The control cabinet at the end of a cleaning line needs a body: back and two side walls, open toward its doors. X runs from the doors at -400 to the machine at 0, Y across from the operator's side, Z from the floor.

- Space: X -400 to -6, Y 0 to 850 mm. A floor plate ends at Z = 153 and a top plate begins at 1,948 mm.
- Door gaskets need a flat face along both upright edges, covering 28 to 42 mm in from the outside.
- Operator panel on the wall at Y = 0: a tray with its rim at X -397 to -8, Z 1,005 to 1,740 mm; its devices reach into the cabinet.
- Cable port to the machine: 110 mm square, corner radius 10, at Y = 760, Z = 330 mm.
- Fan and outlet filter, necks 223 mm square, on the wall at Y = 850: X = -220, Z = 640 and 1,700 mm.
- Splashes from outside; 12 a year.

Folding back, sides and door edges from one sheet leaves no upright seam to weld or seal. The shell is 2 mm 304, laser-cut flat and bent four times, 850 mm wide, 394 mm deep and 1,795 mm high. The brake must therefore take a bend of 1.8 m, and the blank, about 1.7 x 1.8 m, needs a wide sheet.

Lips 45 mm wide turn in along both front edges. They give the gaskets their flat face with 3 mm to spare and stiffen the open side.

All openings are cut in the flat. The one behind the operator panel is 353 x 695 mm, 18 mm inside the panel's rim at the sides and 20 mm at top and bottom, so the rim covers the cut edge. The fan openings are 223.4 mm square, 0.2 mm larger than the necks on each side. The cable port matches the machine's port, so one grommet can line both.

The part in FreeCAD (millimetres):

```python
"""Cabinet shell."""

import FreeCAD as App
import Part
from FreeCAD import Vector

TUBE = 50
BASE = 100
CABLE_PORT = (760, 330, 110)  # y, z and side of the port from the cabinet
CABINET_X = (-400, -6)
CABINET_D = 850
CABINET_TOP = 1950
DESK_X = (-397, -8)
DESK_Z = (1005, 1740)
X = Vector(1, 0, 0)
Z = Vector(0, 0, 1)


def around(size, middle=0):
    return middle - size / 2, middle + size / 2


def brick(x, y, z):
    """A block between the limits x, y and z."""
    return Part.makeBox(x[1] - x[0], y[1] - y[0], z[1] - z[0], Vector(x[0], y[0], z[0]))


def slab(x, y, z, axis, radius):
    """A block between the limits x, y and z, with its edges along axis rounded."""
    block = brick(x, y, z)
    edges = [e for e in block.Edges
             if (e.Vertexes[1].Point - e.Vertexes[0].Point).cross(axis).Length < 1e-6]
    return block.makeFillet(radius, edges)


def pan(x, y, z, t, lip):
    """Folded sheet in the box x, y, z: flat on the +X face, with a flange on each Y side
    and a lip that turns back in. The bends have inside radius t."""
    outside = slab(x, y, z, Z, 2 * t)
    inside = slab((x[0] + t, x[1] - t), (y[0] + t, y[1] - t), z, Z, t)
    opening = brick((x[0] - t, x[0] + 2 * t), (y[0] + lip, y[1] - lip), z)
    return outside.cut(inside).cut(opening)


FRAME_FOOT = BASE + TUBE
CABINET_T, CABINET_FLOOR_T = 2, 3
CABINET_Z = (FRAME_FOOT + CABINET_FLOOR_T, CABINET_TOP - CABINET_T)
FAN_Z = (640, 1700)
FAN_X = -220
FAN_CUT = 223
SHELL_LIP = 45

shell = pan(CABINET_X, (0, CABINET_D), CABINET_Z, CABINET_T, SHELL_LIP)
shell = shell.cut(brick((DESK_X[0] + 18, DESK_X[1] - 18), (0, CABINET_T), (DESK_Z[0] + 20, DESK_Z[1] - 20)))
port_y, port_z, port_side = CABLE_PORT
shell = shell.cut(slab((CABINET_X[1] - CABINET_T, CABINET_X[1]),
                       around(port_side, port_y), around(port_side, port_z), X, 10))
for z in FAN_Z:
    shell = shell.cut(brick(around(FAN_CUT + 0.4, FAN_X), (CABINET_D - CABINET_T, CABINET_D), around(FAN_CUT + 0.4, z)))

result = shell.removeSplitter()
Part.show(result)
```
